- Closes the opening above a shut-off seat in a shower valve body and guides the spindle that shuts it. Heights count from the face of the body's boss.
- Boss: M18 x 1 female thread, with an 18.6 mm recess 2.3 mm deep at its mouth for a 16 x 1.5 O-ring.
- Below -12 mm the water must pass freely.
- Spindle: 12.4 mm piston carrying a 10 x 1.5 O-ring, and an M8 x 1 stem above. Piston top at -0.5 mm when open; the spindle screws down 6.4 mm. Its O-ring groove then lies at -9.9 to -7.9 mm and must still seal.
- Pressure must never push the spindle out.
- The screwdriver slot's floor comes down to 11.1 mm and must stay reachable.
- Fitted with a socket through a 30.5 mm hole in a plaster guard.
- 34 bar proof on the recess: 3.4 x π/4 x 18.6² = 924 N.
- Two per valve, 100,000 a year.

Hexagon bar gives the wrench flats for nothing, so I turn the piece from CW617N brass, 21 mm across flats. A socket for that size passes the guard's hole.

The foot carries the M18 x 1 thread, 9 mm long. Above it a groove 2 mm wide and 16.2 mm at its root squeezes the O-ring 20 per cent in the body's recess. The hexagon then seats on the boss. At this groove the wall is 1.85 mm.

Inside, a 12.5 mm bore runs up 10.5 mm from the foot and ends in a shoulder. The spindle goes in from below, and its piston cannot pass the M8 hole, so it cannot blow out. The same shoulder is the stop when fully open.

The bore starts with a lead-in of 1.1 mm that eases the spindle's O-ring in. At the shut position the groove has just reached the full bore.

The hexagon is 10 mm high, which gives the M8 thread 10.5 mm of length and leaves the slot 1.1 mm clear when shut.

The model, in FreeCAD:

```python
"""Stop bonnet. Its foot is at z = 0, and the face of the body's boss at z = 11.

BOSS_TOP, SEAT_Z, BONNET_Z, BONNET_TOP and SPINDLE_Z count from the body's back.
"""

import math

import FreeCAD as App
import Part
from FreeCAD import Vector

THREAD_DEPTH = 0.7  # chamfer at the start of the M18 x 1 thread
GLAND = 1.2
GROOVE = 2
BOSS_TOP = 38
SEAT_Z = 19
RECESS_D = 18.6
BONNET_THREAD = 18
BONNET_Z = 27
BONNET_TOP = 48
BONNET_AF = 21
BONNET_BORE = 12.5
SPINDLE_THREAD = 8
PISTON_H = 10
WASHER_T = 2.5
STOP_LIFT = 6
LEAD_IN = 0.5
SPINDLE_Z = SEAT_Z + STOP_LIFT + WASHER_T
BONNET_ROOT = RECESS_D - 2 * GLAND
BONNET_H, BONNET_SEAT, BACK_SEAT = BONNET_TOP - BONNET_Z, BOSS_TOP - BONNET_Z, SPINDLE_Z + PISTON_H - BONNET_Z
BONNET_INSIDE = [(BONNET_BORE / 2 + LEAD_IN, 0), (BONNET_BORE / 2, 1.1), (BONNET_BORE / 2, BACK_SEAT)]


def revolved(points):
    """Revolves a section of (radius, height) points."""
    section = Part.makePolygon([Vector(x, 0, z) for x, z in [*points, points[0]]])
    return Part.Face(section).revolve(Vector(0, 0, 0), Vector(0, 0, 1), 360)


def corner_chamfer(across_flats, face, way):
    """The 30 degree chamfer on a hexagon's corners, from the face toward way."""
    return [(across_flats / 2 - 0.2, face), (across_flats / 2 + 2.4, face + way * 1.5)]


def hexagon_blank(across_flats, length):
    """Hexagon bar from z = 0 with both ends chamfered."""
    envelope = revolved([(0, 0), *corner_chamfer(across_flats, 0, 1), *corner_chamfer(across_flats, length, -1)[::-1], (0, length)])
    radius = across_flats / 2 / math.cos(math.radians(30))
    corners = [Vector(radius * math.cos(math.radians(60 * i)), radius * math.sin(math.radians(60 * i)), 0) for i in range(6)]
    hexagon = Part.Face(Part.makePolygon(corners + corners[:1]))
    return hexagon.extrude(Vector(0, 0, length)).common(envelope)


r, groove, thread = BONNET_THREAD / 2, BONNET_SEAT - GROOVE, SPINDLE_THREAD / 2
result = (
    hexagon_blank(BONNET_AF, BONNET_H - BONNET_SEAT)
    .translated(Vector(0, 0, BONNET_SEAT))
    .fuse(revolved([(0, 0), (r - THREAD_DEPTH, 0), (r, THREAD_DEPTH), (r, groove), (BONNET_ROOT / 2, groove), (BONNET_ROOT / 2, BONNET_SEAT), (0, BONNET_SEAT)]))
    .cut(revolved([(0, 0), *BONNET_INSIDE, (thread, BACK_SEAT), (thread, BONNET_H), (0, BONNET_H)]))
    .removeSplitter()
)
Part.show(result)
```
